This part joins an air piston, four guide rods and two rubbing bars into one shoe that clamps a robot in a sewer. From the piston's axis, x along the pipe: the piston's flat top is 63 mm across with an M8 thread in its centre; the rods have M6 threads at x ±24, y ±42. The main bar, 28 mm wide, lies along x and is held by M5 screws at x ±32 and ±51, which come from above and reach 5.5 mm below it. A second bar covers the two rods at y −42, and its screws pass through to them. An air fitting with an 8 mm hexagon enters the piston at y 21. The piston pushes with up to 2,800 N, which the rods may have to stop, 700 N each. It works in wet grit. Six a year.

Everything meets in one plane, so a flat plate will do. I cut it by laser from 6 mm 6061, then countersink and tap it, and anodise it with the threads masked.

The outline is a cross: 66 × 102 mm over the rods and 118 × 28 under the main bar, with corners of 7. The M8 screw and the two rod screws at y +42 are countersunk. The M8 lies under the main bar, so its head must be flush. At y −42 there are plain 6.6 holes, because the second bar's screws go through to the rods. The four M5 threads use 5.5 of the 6 mm. An 11 mm hole clears the air fitting.

The worst bending comes when the rods stop the piston. Two rods pull 1,400 N some 21 mm from the middle of the fitting's hole, which makes 29 N m at most. The 55 mm of width left there gives 330 mm³, so the stress is about 90 MPa.

The part in FreeCAD (millimetres):

```python
"""Shoe carrier."""

import FreeCAD as App
import Part
from FreeCAD import Vector

CLEARANCE = {2.5: 2.9, 3: 3.4, 4: 4.5, 5: 5.5, 6: 6.6, 8: 9}  # ISO 273, medium
FLAT_HEAD = 2.24  # ISO 10642, times the thread
ROD_PLACES = [(x, y) for y in (-42, 42) for x in (-24, 24)]
AIR_PORT_Y = 21
CARRIER_THICK = 6
TOP_BAR_WIDTH = 28
TOP_BAR_SCREWS = (-51, -32, 32, 51)


def plate(length, width):
    return Part.makeBox(length, width, CARRIER_THICK, Vector(-length / 2, -width / 2, 0))


def hole(places, d, depth):
    return [Part.makeCylinder(d / 2, depth, Vector(x, y, CARRIER_THICK - depth)) for x, y in places]


def countersunk(places, d, depth):
    sink = d * (FLAT_HEAD - 1) / 2
    heads = [
        Part.makeCone(d / 2, d * FLAT_HEAD / 2, sink, Vector(x, y, CARRIER_THICK - sink))
        for x, y in places
    ]
    return hole(places, CLEARANCE[d], depth) + heads


rod_x, rod_y = ROD_PLACES[-1]
carrier = plate(2 * (rod_x + 9), 2 * (rod_y + 9))
carrier = carrier.fuse(plate(2 * (TOP_BAR_SCREWS[-1] + 8), TOP_BAR_WIDTH)).removeSplitter()
corners = [e for e in carrier.Edges if e.BoundBox.ZLength > CARRIER_THICK / 2]
carrier = carrier.makeFillet(7, corners)

tools = countersunk([(0, 0)], 8, CARRIER_THICK)
tools += countersunk(ROD_PLACES[2:], 6, CARRIER_THICK)
tools += hole(ROD_PLACES[:2], CLEARANCE[6], CARRIER_THICK)
tools += hole([(x, 0) for x in TOP_BAR_SCREWS], 5, CARRIER_THICK)
tools += hole([(0, AIR_PORT_Y)], 11, CARRIER_THICK)
for tool in tools:
    carrier = carrier.cut(tool)

result = carrier
Part.show(result)
```
